This is the body of a locking window handle, screwed to the sash. Datum: sash face z = 0, spindle axis x = y = 0, y along the base.

- Sash: 10 mm holes at y ±21.5, M5 screws through them.
- Steel plate, 63 x 26.6 mm with round ends, lies at z 7 to 10. Under it, 9 mm collars round the screws reach 2 mm down. Its 4 mm holes at (-9, 18) and (9, -18), countersunk to 5 mm, are for keeping it on before fitting.
- Detent ring, 24 mm, turns at z 3 to 6. Two opposite 5 mm balls press on it, 66° from x; their 5 mm springs end 25.6 mm from the axis.
- A retaining ring, 20.4 mm over its lugs, is fitted from the sash side.
- Cover: 1.2 mm skirt, 69.6 x 32.6 mm outside, comes down to z 8.4 and mustn't turn there.
- Forced once with 100 Nm through the collars.
- Within 80 x 40 mm; indoors; 200,000 a year.

The torque reaches the base as 100 / 0.043 = 2.3 kN at each collar. On 9 x 2 mm that is about 130 MPa, which die-cast zinc bears. Zinc also fills 1.6 mm ribs and can be peened, so two 3.5 mm studs are cast on and headed over in the plate's countersinks; no rivets are needed.

Lugs of 9.9 mm, 4.5 mm long, enter the sash holes. The collars get 0.15 mm of room a side, because hole centres scatter in casting.

The ball springs are too long to lie across the 33 mm width, so their 5.1 mm channels run lengthwise and leave about 1.3 mm of wall beside the collar bores. The plate closes them. All rooms open toward the plate with 2° of draft, for one straight pull. A 22 mm hole in the floor lets the retaining ring through.

A step 1.6 mm high, with 0.3 mm of play a side, keeps the cover from turning. The body is 70 x 33 mm.

The model, in FreeCAD:

```python
"""Base."""

import FreeCAD as App
import Part
from FreeCAD import Vector
from math import radians, sqrt, tan

SCREW_PITCH = 43
LUG_D = 9.9
LUG_H = 4.5
SCREW_HOLE = 5.4
SCREWS = [(0, side * SCREW_PITCH / 2) for side in (1, -1)]
DRAFT = 1.5
CORE_DRAFT = 2
BASE_L = 70
BASE_W = 33
SEAM_Z = 8.4
BASE_EDGE = 0.6
BASE_H, FLOOR, FLOOR_HOLE, RIB, SCREW_BOSS = 10, 1.8, 22, 1.6, 13.6
COVER_SKIRT = 1.2
COVER_PLAY = 0.3
PLATE_L, PLATE_W, PLATE_T, PLATE_PLAY = 63, 26.6, 3, 0.3  # its rim and its collars have this play in the base
COLLAR_D = 9
COLLAR_H = 2
STUD_D = 3.5
STUD_HEAD = 5
STUDS = [(-9, 18), (9, -18)]
PLATE_Z = BASE_H - PLATE_T
FLANGE_T = 1
RING_D, RING_T, BALL_D, CLICK, BALL_ANGLE = 24, 3, 5, 1.3, 66
DETENT_SPRING = dict(wire=0.9, outer=5, active_coils=6, free_length=12.4, fitted_length=10.5)
RING_Z = PLATE_Z - FLANGE_T - RING_T
RING_ROOM = RING_D + 0.6
BALL_AT = RING_D / 2 + BALL_D / 2 - CLICK
SPRING_AT = BALL_AT + sqrt(BALL_D**2 - (DETENT_SPRING["outer"] - 2 * DETENT_SPRING["wire"]) ** 2) / 2
CHANNEL_W, CHANNEL_END = BALL_D + 0.1, SPRING_AT + DETENT_SPRING["fitted_length"]
UP = Vector(0, 0, 1)


def lean(height, angle):
    return height * tan(radians(angle))


def slot(length, width, z=0):
    """Outline with round ends, long in y."""
    r, end = width / 2, (length - width) / 2
    return Part.Wire([
        Part.makeLine(Vector(r, -end, z), Vector(r, end, z)),
        Part.makeCircle(r, Vector(0, end, z), UP, 0, 180),
        Part.makeLine(Vector(-r, end, z), Vector(-r, -end, z)),
        Part.makeCircle(r, Vector(0, -end, z), UP, 180, 360),
    ])


def drafted_slot(length, width, z, height, angle):
    """Solid on a slot, narrower towards the top if the angle is positive."""
    step = 2 * lean(height, angle)
    return Part.makeLoft([slot(length, width, z), slot(length - step, width - step, z + height)], True, True)


def disc(d, x=0, y=0):
    return Part.Face(Part.Wire(Part.makeCircle(d / 2, Vector(x, y, 0))))


def rect(length, width, angle=0, x=0, y=0):
    face = Part.makePlane(length, width, Vector(-length / 2, -width / 2, 0))
    return face.rotated(Vector(), UP, angle).translated(Vector(x, y, 0))


def edges_at(shape, z):
    return [edge for edge in shape.Edges if all(abs(v.Z - z) < 1e-5 for v in edge.Vertexes)]


def base_rooms():
    """Under the plate: the balls' channels, and pockets between ribs and bosses.

    The faces are 0.6 inside the rooms' outlines, for their round corners.
    """
    ribs = [
        disc(RING_ROOM + 2 * RIB),
        rect(BASE_L, CHANNEL_W + 2 * RIB, BALL_ANGLE),
        rect(SCREW_BOSS - 2 * RIB, SCREW_PITCH),
        rect(RIB, SCREW_PITCH + BASE_W),
    ]
    ribs += [disc(SCREW_BOSS, x, y) for x, y in SCREWS]
    ribs += [rect(BASE_W / 3, STUD_HEAD, 0, x, y) for x, y in STUDS]
    pockets = Part.Face(slot(PLATE_L - 1, PLATE_W - 1)).cut(ribs)
    # the pockets at one end are those at the other, turned by half a turn
    half = [face.makeOffset2D(-0.6) for face in pockets.Faces if face.CenterOfMass.y > 0]
    channel = rect(2 * CHANNEL_END, CHANNEL_W, BALL_ANGLE).makeOffset2D(-0.6)
    return [channel] + half + [face.rotated(Vector(), UP, 180) for face in half]


base = drafted_slot(BASE_L, BASE_W, 0, SEAM_Z, DRAFT)
step = 2 * (lean(SEAM_Z, DRAFT) + COVER_SKIRT + COVER_PLAY)
base = base.fuse(  # step under the cover
    drafted_slot(BASE_L - step, BASE_W - step, SEAM_Z, BASE_H - SEAM_Z, DRAFT)
)
base = base.makeFillet(BASE_EDGE, edges_at(base, 0) + edges_at(base, BASE_H))
for x, y in SCREWS:
    base = base.fuse(Part.makeCone(LUG_D / 2 - lean(LUG_H, DRAFT), LUG_D / 2, LUG_H, Vector(x, y, -LUG_H)))
base = base.makeChamfer(0.5, edges_at(base, -LUG_H))
base = base.cut(  # seat of the plate
    drafted_slot(PLATE_L + PLATE_PLAY, PLATE_W + PLATE_PLAY, PLATE_Z, PLATE_T, -CORE_DRAFT)
)
for inner in base_rooms():
    outlines = [
        inner.makeOffset2D(0.6 + lean(z - FLOOR, CORE_DRAFT)).Wires[0].translated(Vector(0, 0, z))
        for z in (FLOOR, PLATE_Z)
    ]
    room = Part.makeLoft(outlines, True, True)
    base = base.cut(room.makeFillet(0.4, edges_at(room, FLOOR)))
# Bores for the detent ring, for fitting the clip from behind, and for the plate's collars and the screws
bores = [((0, 0), RING_ROOM, RING_Z - 0.2), ((0, 0), FLOOR_HOLE, 0)]
bores += [(place, d, z) for place in SCREWS for d, z in ((COLLAR_D + PLATE_PLAY, PLATE_Z - COLLAR_H - 0.2), (SCREW_HOLE, -LUG_H))]
for place, d, z in bores:
    base = base.cut(Part.makeCone(d / 2, d / 2 + lean(PLATE_Z - z, CORE_DRAFT), PLATE_Z - z, Vector(*place, z)))
# studs, clear in the plate's holes and peened into their countersinks
head_h = (STUD_HEAD - STUD_D) / 2
for x, y in STUDS:
    base = base.fuse(Part.makeCylinder(STUD_D / 2, PLATE_T, Vector(x, y, PLATE_Z)))
    base = base.fuse(Part.makeCone(STUD_D / 2, STUD_HEAD / 2, head_h, Vector(x, y, BASE_H - head_h)))

result = base.removeSplitter()
Part.show(result)
```
